- Sits in a closed side case of a walking toy and turns two crank gears from one shaft.
- Datum: the case's middle plane, on the shaft's axis.
- Shaft: steel hexagon, 2.5 mm across flats, 0.6 mm end chamfers. It is pushed in from either face after the case is shut.
- Crank gears: 20 teeth, module 1, 20°, 18 mm away on both sides, 5 mm wide.
- Ratio: 1.25:1, slowing down.
- Case: translucent; round holes of 5.7 mm from 2.7 to 5 mm each side of the middle; thrust faces at 2.7 mm.
- The builder must see which way it stands, because both cases of a robot have to match.
- Load: up to 60 mN m in a stall; 133 rpm, dry.
- 200,000 a year.

The ratio gives 16 teeth of module 1, which also fits the 18 mm spacing. At stall a tooth carries 60/8 = 7.5 N, which is light for a 5 mm face, so moulded ABS will do.

Hubs of 5.5 mm run in the case's holes. They continue to 7 mm from the middle, past the case, where their ends touch nothing and can take the gates.

The hexagon bore is 2.58 mm across flats, enough play to slide on by hand. Its flats are whole only over the middle 5.9 mm; outside that a 3.2 mm round mouth and a short cone guide the shaft in from either face.

Two arrows, 0.3 mm deep, mark a line through a tooth gap and a corner of the hexagon, on both faces. They look the same after half a turn, which moves the crank gears by 180/1.25 = 144°, so two cases match only when their crank gears stand alike too. Four curved slots thin the body and leave spokes that carry the arrows. The teeth taper from their middle, where the mould parts.

CAD program (FreeCAD, mm):

```python
"""Centre pinion."""

import math
import FreeCAD as App
import Part
from FreeCAD import Vector

DRAFT = 0.6  # degrees
SLOPE = math.tan(math.radians(DRAFT))
HUB_U = 7
SIDE_M = 1
PINION_Z = 16
SIDE_FACE = 5
SIDE_BACKLASH = 0.2
HUB_D, PINION_MOUTH_D = 5.5, 3.2
HEX_GRIP, HEX_PLAY = 3.2, 0.08  # the pinion slides on the shaft, and its hexagon reaches this far each side of its middle, the lead-in cone included
ARROW_FROM, ARROW_TO, ARROW_W, ARROW_DEPTH = 4.7, 6.3, 1.2, 0.3  # the pinion's timing arrows
SHAFT_AF = 2.5


def polar(radius, angle, z=0.0):
    return Vector(radius * math.cos(math.radians(angle)), radius * math.sin(math.radians(angle)), z)


def involute(angle):
    return math.tan(angle) - angle


def half_tooth(module, teeth, radius):
    """Half the angle of a 20 degree tooth at a radius, in radians."""
    pressure = math.radians(20)
    base = module * teeth / 2 * math.cos(pressure)
    return math.pi / 2 / teeth + involute(pressure) - involute(math.acos(min(1, base / radius)))


def gear_outline(module, teeth, backlash, inset=0.0, z=0.0):
    """Involute spur teeth, a gap on +x, thinned by half the backlash. The whole outline is drawn in by inset, at height z."""
    pitch = module * teeth / 2
    root, tip = pitch - 1.25 * module, pitch + module
    start = max(root - 0.02, pitch * math.cos(math.radians(20)))
    radii = [start + k * (tip - start) for k in (0, 0.4, 1)]
    angles = [half_tooth(module, teeth, r) - backlash / 4 / pitch for r in radii]
    flank = [polar(r, math.degrees(a)) for r, a in zip(radii, angles)]
    circle = Part.Circle(*flank)
    centre, radius = circle.Center, circle.Radius - inset

    # under the base circle the flank is a radial line
    along = Vector(math.cos(angles[0]), math.sin(angles[0]), 0)
    inward = Vector(along.y, -along.x, 0)
    foot = along * math.sqrt((root - inset) ** 2 - inset ** 2) + inward * inset
    reach = centre.dot(along) + math.sqrt(radius ** 2 - (centre.dot(inward) - inset) ** 2)
    low = along * reach + inward * inset
    x = flank[-1].x - inset
    high = Vector(x, centre.y + math.sqrt(radius ** 2 - (x - centre.x) ** 2), 0)
    way = (low + high) * 0.5 - centre
    middle = centre + way * (radius / way.Length)

    edges = []
    for k in range(teeth):
        turn = App.Rotation(Vector(0, 0, 1), (k + 0.5) * 360 / teeth)
        back = App.Rotation(Vector(0, 0, 1), (k - 0.5) * 360 / teeth)
        lift = Vector(0, 0, z)
        f, l, m, h = [turn.multVec(p) + lift for p in (foot, low, middle, high)]
        f2, l2, m2, h2 = [turn.multVec(Vector(p.x, -p.y, 0)) + lift for p in (foot, low, middle, high)]
        edges += [
            Part.Arc(back.multVec(foot) + lift, polar(root - inset, k * 360 / teeth, z), f2).toShape(),
            Part.LineSegment(f2, l2).toShape(),
            Part.Arc(l2, m2, h2).toShape(),
            Part.LineSegment(h2, h).toShape(),
            Part.Arc(h, m, l).toShape(),
            Part.LineSegment(l, f).toShape(),
        ]
    return Part.Wire(edges)


def hexagon(across_flats, z):
    corners = [polar(across_flats / math.sqrt(3), 60 * k, z) for k in range(6)]
    return Part.Face(Part.makePolygon(corners + corners[:1]))


def boss(diameter, start, end, lead):
    """A round boss up along z, of that diameter at start, drafted toward its end, with a lead-in there."""
    radius = diameter / 2 - SLOPE * (end - start)
    body = Part.makeCone(diameter / 2, radius, end - start - lead, Vector(0, 0, start))
    return body.fuse(Part.makeCone(radius, radius - lead, lead, Vector(0, 0, end - lead)))


def bore(diameter, mouth, end, lead, slope):
    """The room of a hole down along z, with a lead-in at its mouth."""
    radius = diameter / 2
    neck = radius - slope * lead
    body = Part.makeCone(radius - slope * (mouth - end), neck, mouth - end - lead, Vector(0, 0, end))
    return body.fuse(Part.makeCone(neck, radius + lead, lead, Vector(0, 0, mouth - lead)))


def arc_slot(radius, start, end, width, z):
    """A round-ended slot along an arc about the z axis."""
    half = width / 2
    return Part.Face(Part.Wire([
        Part.Arc(polar(radius + half, start, z), polar(radius + half, (start + end) / 2, z), polar(radius + half, end, z)).toShape(),
        Part.Arc(polar(radius + half, end, z), polar(radius, end, z) + polar(half, end + 90), polar(radius - half, end, z)).toShape(),
        Part.Arc(polar(radius - half, end, z), polar(radius - half, (start + end) / 2, z), polar(radius - half, start, z)).toShape(),
        Part.Arc(polar(radius - half, start, z), polar(radius, start, z) + polar(half, start - 90), polar(radius + half, start, z)).toShape(),
    ]))


def make_centre_pinion():
    """Two timing arrows, a tooth gap and a corner of the hexagon lie on x."""
    top = SIDE_FACE / 2
    half = Part.makeLoft([
        gear_outline(SIDE_M, PINION_Z, SIDE_BACKLASH),
        gear_outline(SIDE_M, PINION_Z, SIDE_BACKLASH, SLOPE * top, top),
    ], True, True)
    half = half.fuse(boss(HUB_D + 0.03, top, HUB_U, 0.15)).removeSplitter()

    arrow = Part.Face(Part.makePolygon([
        Vector(ARROW_FROM, -ARROW_W / 2, top),
        Vector(ARROW_TO, 0, top),
        Vector(ARROW_FROM, ARROW_W / 2, top),
        Vector(ARROW_FROM, -ARROW_W / 2, top),
    ])).extrude(Vector(0, 0, -ARROW_DEPTH))
    half = half.cut(arrow).cut(arrow.mirror(Vector(0, 0, 0), Vector(1, 0, 0)))

    half = half.cut(bore(PINION_MOUTH_D, HUB_U, HEX_GRIP, 0.15, SLOPE))
    half = half.cut(Part.makeCone(1.1, 1.55, 0.45, Vector(0, 0, HEX_GRIP - 0.45)))
    gear = half.fuse(half.mirror(Vector(0, 0, 0), Vector(0, 0, 1))).removeSplitter()

    # the slots and the hexagon go right through
    for middle in range(45, 360, 90):
        gear = gear.cut(arc_slot(4.5, middle - 22, middle + 22, 1.8, -top).extrude(Vector(0, 0, SIDE_FACE)))
    return gear.cut(hexagon(SHAFT_AF + HEX_PLAY, -HUB_U).extrude(Vector(0, 0, 2 * HUB_U)))


result = make_centre_pinion()
Part.show(result)
```
